This skin covers one face of a small aircraft's tailplane half. The same piece has to serve twice: on top of the left half and, turned over, underneath the right half.

Datum: the pivot axis on the aircraft's centreline, y outward. The section is symmetrical and 9% thick, with a trailing edge about 1 mm thick. The leading edge is straight, 20 mm ahead of the pivot. The chord is 95 mm at y = 0 and 69 mm at y = 173. The skin lies between the core's hollow root, which has 0.85 mm walls and ends at y = 20.5, and a tip cap that begins at y = 172.

Below it is a nylon core with ribs at y = 21, 72, 122 and 171, a web along the pivot line, and strips behind both edges. The opposite skin meets it at the chord plane.

At 25 m/s a half carries 5 N. Mass this far aft costs balance, so every gram counts. 400 a year.

Because the section is symmetrical, turning the skin over about the fore-and-aft axis gives exactly the second place. One forming tool then makes both.

The skin is polycarbonate, 0.3 mm thick, formed in a hollow tool so that the outer face takes the tool's shape. The 5 N on a half is about 400 Pa. If each skin takes half of it, a field of roughly 50 × 55 mm between ribs bows by about 0.3 mm, which this tail can accept. A thicker sheet would add mass where it hurts most.

It runs from root to tip cap with 0.09 mm left at each end for glue. It stops 0.09 mm above the chord plane, so two skins meet in a 0.18 mm glue line. The core's front strip backs it at the nose; the rear strip ends 3.5 to 5 mm ahead of the trailing edge's seam and ties the two skins together there. At the trailing edge a short lip turns down to the seam. There are no holes.

The part in FreeCAD (millimetres):

```python
"""Tail skin A."""

import math
import FreeCAD as App
import Part
from FreeCAD import Vector

SEAM = 0.09  # half the glue line between formed edges
TAIL_PIVOT = -608
TAIL_LE, TAIL_ROOT_CHORD, TAIL_TIP_CHORD, TAIL_HALF_SPAN, TAIL_THICKNESS = -588, 95, 69, 173, 0.09
TAIL_WALL, TAIL_SKIN = 0.8, 0.3
TAIL_ROOT_END = 20.5
TAIL_CAP = 1


def steps(first, last, count):
    return [first + (last - first) * k / count for k in range(count + 1)]


def aerofoil(chord, inset=0.0):
    """Points from the leading edge to the trailing edge, on the upper face of the tailplane, that far inside it."""
    def point(u):
        half = 5 * TAIL_THICKNESS * (0.2969 * math.sqrt(u) - 0.126 * u - 0.3516 * u**2 + 0.2843 * u**3 - 0.1036 * u**4)
        return Vector(-chord * u, 0, chord * half + TAIL_WALL * 0.6 * u)

    points = [Vector(-inset, 0, 0)]
    for u in (s * s for s in steps(0, math.sqrt(1 - inset / chord), 16)[1:]):
        way = (point(u) - point(u - 1e-5)).normalize()
        points.append(point(u) + Vector(-way.z, 0, way.x) * inset)
    return points


def flank(points):
    """Cubic spline through the points at whole parameters, with the end derivatives set in size and direction."""
    last = len(points) - 1
    start = Vector(-0.02, 0, 1) * (points[1] - points[0]).Length
    end = points[-1] - points[-2]

    # Tridiagonal system for the inner poles
    diagonal = [2.0]
    right = [points[0] * 3 + start]
    for k in range(1, last + 1):
        row, value = (4.0, points[k] * 6) if k < last else (2.0, points[k] * 3 - end)
        right.append(value - right[-1] * (1 / diagonal[-1]))
        diagonal.append(row - 1 / diagonal[-1])
    backward = [right[last] * (1 / diagonal[last])]
    for k in range(last - 1, -1, -1):
        backward.append((right[k] - backward[-1]) * (1 / diagonal[k]))
    inner = backward[::-1]

    poles = [points[0], points[0] + start * (1 / 3), *inner[1:-1], points[-1] - end * (1 / 3), points[-1]]
    curve = Part.BSplineCurve()
    curve.buildFromPolesMultsKnots(poles, [4] + [1] * (last - 1) + [4], [float(k) for k in range(last + 1)], False, 3)
    return curve.toShape()


def lines(*points):
    return [Part.LineSegment(a, b).toShape() for a, b in zip(points, points[1:])]


def skin_section(chord):
    """One skin's section, down to the chord plane."""
    outer, inner = aerofoil(chord), aerofoil(chord, TAIL_SKIN)
    return Part.Wire([
        flank(outer),
        *lines(outer[-1], Vector(outer[-1].x, 0, 0), Vector(inner[-1].x, 0, 0), inner[-1]),
        flank(inner),
        *lines(inner[0], outer[0]),
    ])


def tail_chord(y):
    return TAIL_ROOT_CHORD + (TAIL_TIP_CHORD - TAIL_ROOT_CHORD) * y / TAIL_HALF_SPAN


def tail_loft(stations, section):
    """About the pivot, through a section that is made from the chord."""
    return Part.makeLoft([section(tail_chord(y)).translated(Vector(TAIL_LE - TAIL_PIVOT, y, 0)) for y in stations], True, True)


skin = tail_loft((TAIL_ROOT_END + SEAM, TAIL_HALF_SPAN - TAIL_CAP - SEAM), skin_section)
below = Part.makeBox(200, 300, 10, Vector(-130, -50, SEAM - 10))

result = skin.cut(below)
Part.show(result)
```
